The head of a walking-assist robot is a round shell, 300 mm across, with a 14 mm edge radius. Its front piece frames the screen and gives the robot a face. Datum: head's axis, y up, z = 0 on the outer face.

- Shell opening: 250.8 mm wide, chin radius 135.4, lower corners 45.4, open over the crown to 40.4 mm behind the face. Keep an even gap of 0.4 mm.
- Display: 210 x 162 x 25 mm, centred at y = 11, live area 196.6 x 147.6 mm. Foam seals its glass, 1 mm behind the face's wall.
- A flat plate on the display's back and M4 screws from behind meet this piece at (±55, 112) and (±72, -92).
- Camera at y = 128, lens 8.4 mm across, two screws 26 mm apart. Loudspeaker, 40 mm across, at y = -108, glued to a felt cloth, 104 x 42 x 1 mm, that is itself glued to the back of this piece.
- No visible screws.
- Five a year.

Display, camera and loudspeaker all hang on this one piece, so it needs many bosses on a thin skin. I print it in PA12 and paint it.

The wall is 3 mm and follows the head's form, wrapping over the crown to 40 mm deep, as the opening asks. The window is 199 x 150 mm, 1.2 mm outside the live area, and its edge is chamfered so that a finger reaches the border of the screen.

Four 14 mm bosses reach 26 mm back from the wall. That is the 1 mm glass gap plus the display's 25 mm, so the plate lies flat on bosses and display alike, and the screws can't crush the glass. Each boss takes an M4 insert from behind.

Two small posts carry the camera behind a 9 mm hole. The loudspeaker needs an outlet, and I shape it as a smile 90 mm wide.

The model, in FreeCAD:

```python
"""Face plate."""

import math
import FreeCAD as App
import Part
from FreeCAD import Vector

SIDES = (1, -1)
INSERT_L = 8
HEAD_R, HEAD_EDGE, HEAD_WALL = 150, 14, 3
HEAD_BAND = 52
FACE_W, CHIN_R, CHEEK_R, CAP_DEEP = 250, 135, 45, 40
SCREEN_W, SCREEN_H, SCREEN_Y = 199, 150, 11  # the window, 1.2 outside the panel's live area
GLASS_GAP = 1
DISPLAY_T = 25
CAMERA_Y, CAMERA_HOLE, CAMERA_SCREWS, CAMERA_BACK = 128, 9, 26, 9
SMILE_W, SMILE_TIP, SMILE_TOP, SMILE_LOW = 90, -100, -109, -116
HEAD_SCREWS = [(s * x, y) for x, y in ((55, 112), (72, -92)) for s in SIDES]
HEAD_BOSS = 14
PLATE_Z = -HEAD_WALL - GLASS_GAP - DISPLAY_T  # the display's back, and the ends of the face's bosses


def head_form(depth):
    """The head's front down to its band as one solid, lying that deep under its outside."""
    radius, edge = HEAD_R - depth, HEAD_EDGE - depth
    form = Part.makeCylinder(radius, HEAD_BAND - depth, Vector(0, 0, -HEAD_BAND))
    rim = [e for e in form.Edges if e.CenterOfMass.z > -depth - 0.01]
    return form.makeFillet(edge, rim)


def face_outline(z):
    side, top = FACE_W / 2, HEAD_R + 10
    # each cheek's arc touches the straight side and the round chin
    x = side - CHEEK_R
    y = -math.sqrt((CHIN_R - CHEEK_R) ** 2 - x ** 2)
    turn = math.atan2(y, x)
    mid_x, mid_y = x + CHEEK_R * math.cos(turn / 2), y + CHEEK_R * math.sin(turn / 2)
    chin_x, chin_y = CHIN_R * math.cos(turn), CHIN_R * math.sin(turn)
    return Part.Face(Part.Wire([
        Part.LineSegment(Vector(side, y, z), Vector(side, top, z)).toShape(),
        Part.LineSegment(Vector(side, top, z), Vector(-side, top, z)).toShape(),
        Part.LineSegment(Vector(-side, top, z), Vector(-side, y, z)).toShape(),
        Part.Arc(Vector(-side, y, z), Vector(-mid_x, mid_y, z), Vector(-chin_x, chin_y, z)).toShape(),
        Part.Arc(Vector(-chin_x, chin_y, z), Vector(0, -CHIN_R, z), Vector(chin_x, chin_y, z)).toShape(),
        Part.Arc(Vector(chin_x, chin_y, z), Vector(mid_x, mid_y, z), Vector(side, y, z)).toShape(),
    ]))


face = head_form(0).cut(head_form(HEAD_WALL))
face = face.common(face_outline(-CAP_DEEP).extrude(Vector(0, 0, CAP_DEEP + 1)))

bosses = [Part.makeCylinder(HEAD_BOSS / 2, GLASS_GAP + DISPLAY_T, Vector(x, y, PLATE_Z)) for x, y in HEAD_SCREWS]
holes = [Part.makeCylinder(2.5, INSERT_L + 2, Vector(x, y, PLATE_Z)) for x, y in HEAD_SCREWS]  # M4 inserts
for s in SIDES:
    place = Vector(s * CAMERA_SCREWS / 2, CAMERA_Y, -CAMERA_BACK)
    bosses.append(Part.makeCylinder(3, CAMERA_BACK - HEAD_WALL, place))
    holes.append(Part.makeCylinder(0.85, CAMERA_BACK - 2, place))
face = face.multiFuse(bosses).removeSplitter()

holes.append(Part.makeBox(SCREEN_W, SCREEN_H, HEAD_WALL,
                          Vector(-SCREEN_W / 2, SCREEN_Y - SCREEN_H / 2, -HEAD_WALL)))
holes.append(Part.makeCylinder(CAMERA_HOLE / 2, HEAD_WALL, Vector(0, CAMERA_Y, -HEAD_WALL)))

# the smile lets the loudspeaker's sound out
tips = [Vector(s * SMILE_W / 2, SMILE_TIP, 0) for s in SIDES]
lows = [tip - Vector(0, 1, 0) for tip in tips]
smile = Part.Wire([
    Part.Arc(tips[0], Vector(0, SMILE_TOP, 0), tips[1]).toShape(),
    Part.LineSegment(tips[1], lows[1]).toShape(),
    Part.Arc(lows[1], Vector(0, SMILE_LOW, 0), lows[0]).toShape(),
    Part.LineSegment(lows[0], tips[0]).toShape(),
])
holes.append(Part.Face(smile).extrude(Vector(0, 0, -HEAD_WALL)))
face = face.cut(holes).removeSplitter()

window = [e for e in face.Edges
          if isinstance(e.Curve, Part.Line) and abs(e.CenterOfMass.z) < 0.01
          and abs(e.CenterOfMass.x) < FACE_W / 2 - 1 and e.Length > SCREEN_H - 1]
face = face.makeChamfer(1.5, window)

result = face
Part.show(result)
```
